Heights are from the underside of this gear, which is the last reduction step before a servo's output wheel.
- It turns freely on a fixed, hardened pin of 1.38 mm.
- Driven by a pinion: module 0.3, 8 teeth, shift +0.5, axis 5.1 mm away, z -0.2 to 1.9. The ratio here is 3.25:1.
- Drives a wheel: module 0.3, 30 teeth, shift -0.5, axis 6.15 mm away on the opposite side, z 1.9 to 4.8.
- Another gear on the pin supports it at z 0. A fixed post faces it at z 4.85, and it needs 0.15 mm of end play.
- The output shaft, up to 3.6 mm across, passes 6.15 mm away; the case walls stand 9 mm apart. The shaft's upper bearing, 9.5 mm across, begins at z 4.95 and reaches over this gear's pinion, which must not touch it.
- Stall torque is 0.36 N m at the output, so 0.13 N m here. Normal speed is about 115 rpm, greased.
- Landing knocks come back through the teeth.
- Yearly need: 30,000.

The ratio and centres fix the teeth: 26 on the wheel and 11 on the pinion, both module 0.3. The wheel is 8.1 mm across, which clears the output shaft and the walls.

At stall the pinion's teeth carry 0.132 / 0.00165 = 80 N. Contact stress is about 1,600 MPa over the 2.8 mm of shared face, so the gear is 16MnCr5, case hardened. It bears that briefly, not continuously.

Wheel and pinion are one piece, with no joint to slip in a hard landing. The pinion starts directly on the wheel's face, where a hob would have no run-out, so both are metal injection moulded with the bore. The bore is then reamed to 1.4 mm for a running fit.

The wheel's face is 1.7 mm and the whole gear 4.7 mm long, which leaves the 0.15 mm of end play. Under the pinion's roots 0.7 mm of steel remains.

The model, in CadQuery:

```python
"""Fourth gear."""

from math import acos, cos, pi, radians, sin, tan
import cadquery as cq

LEAD_IN, LEAD_ANGLE = 0.3, 30
LEAD_WIDE = LEAD_IN * tan(radians(LEAD_ANGLE))


class Stage:
    def __init__(self, module, pinion, wheel, z, face, backlash):
        self.module, self.pinion, self.wheel = module, pinion, wheel
        self.z, self.face, self.backlash = z, face, backlash


STAGES = [
    Stage(0.2, 9, 37, 15.4, 0.8, 0.04),
    Stage(0.2, 10, 41, 16.4, 0.9, 0.04),
    Stage(0.2, 12, 39, 17.5, 1.1, 0.04),
    Stage(0.3, 8, 26, 18.8, 1.7, 0.03),
    Stage(0.3, 11, 30, 20.7, 2.9, 0.02),
]  # 486 : 1
PRESSURE_ANGLE = 20
SHIFT, TOPPING = 0.5, 0.1  # in modules: pinions are shifted out and wheels in; the pinions' tips are cut back to keep a land
PIN_A_D = 1.4
PIN_B_D = 1
PINION_SHORT = 0.1  # the last pinion ends below its wheel's top, and so floats clear of the upper bearing


class Stack:
    def __init__(self, bottom, top, bore):
        self.bottom, self.top, self.bore = bottom, top, bore


GEARS = {1: Stack(STAGES[0].z, STAGES[2].z, PIN_B_D), 2: Stack(STAGES[1].z, STAGES[3].z, PIN_A_D),
         3: Stack(STAGES[2].z, STAGES[4].z, PIN_B_D), 4: Stack(STAGES[3].z, STAGES[4].z + STAGES[4].face - PINION_SHORT, PIN_A_D)}


def level(z):
    return cq.Workplane("XY", origin=(0, 0, z))


def polar(r, angle):
    return r * cos(angle), r * sin(angle)


def seat(d, deep, flare=LEAD_WIDE):
    """A round hole from z = 0 upward, with a lead-in at its mouth."""
    return (
        cq.Workplane("XZ")
        .polyline([(0, 0), (d / 2 + flare, 0), (d / 2, LEAD_IN), (d / 2, deep), (0, deep)])
        .close()
        .revolve(360, (0, 0, 0), (0, 1, 0))
    )


def tip_diameter(module, teeth, shift):
    return module * (teeth + 2 + 2 * shift - 2 * TOPPING * (shift > 0))


def gear_outline(plan, module, teeth, shift, backlash):
    """Involute teeth with rounded roots, one of them on +X."""
    alpha = radians(PRESSURE_ANGLE)
    pitch, tip = module * teeth / 2, tip_diameter(module, teeth, shift) / 2
    base, root = pitch * cos(alpha), pitch + (shift - 1.25) * module
    foot = root + 0.2 * module
    start = max(base, foot)
    thick = module * (pi / 2 + 2 * shift * tan(alpha)) - backlash / 2

    def half(r):
        roll = acos(min(base / r, 1))
        return thick / (2 * pitch) + tan(alpha) - alpha - tan(roll) + roll

    radii = [start + (tip - start) * (k / 4) ** 1.5 for k in range(5)]
    plan = plan.moveTo(*polar(foot, -half(start)))
    for k in range(teeth):
        mid, step = 2 * pi * k / teeth, 2 * pi / teeth
        if start > foot:
            plan = plan.lineTo(*polar(start, mid - half(start)))
        plan = (
            plan.spline([polar(r, mid - half(r)) for r in radii[1:]], includeCurrent=True)
            .threePointArc(polar(tip, mid), polar(tip, mid + half(tip)))
            .spline([polar(r, mid + half(r)) for r in radii[-2::-1]], includeCurrent=True)
        )
        if start > foot:
            plan = plan.lineTo(*polar(foot, mid + half(start)))
        plan = plan.threePointArc(polar(root, mid + step / 2), polar(foot, mid + step - half(start)))
    return plan.close()


def wheel_outline(plan, stage):
    return gear_outline(plan, stage.module, stage.wheel, -SHIFT, stage.backlash)


def pinion_outline(plan, stage):
    return gear_outline(plan, stage.module, stage.pinion, SHIFT, stage.backlash)


n = 4

own, driven, driving = GEARS[n], STAGES[n - 1], STAGES[n]
long = own.top - own.bottom
wheel = wheel_outline(level(0), driven).extrude(driven.face)
pinion = pinion_outline(level(driven.face), driving).extrude(long - driven.face)

result = wheel.union(pinion).cut(seat(own.bore, long))
```
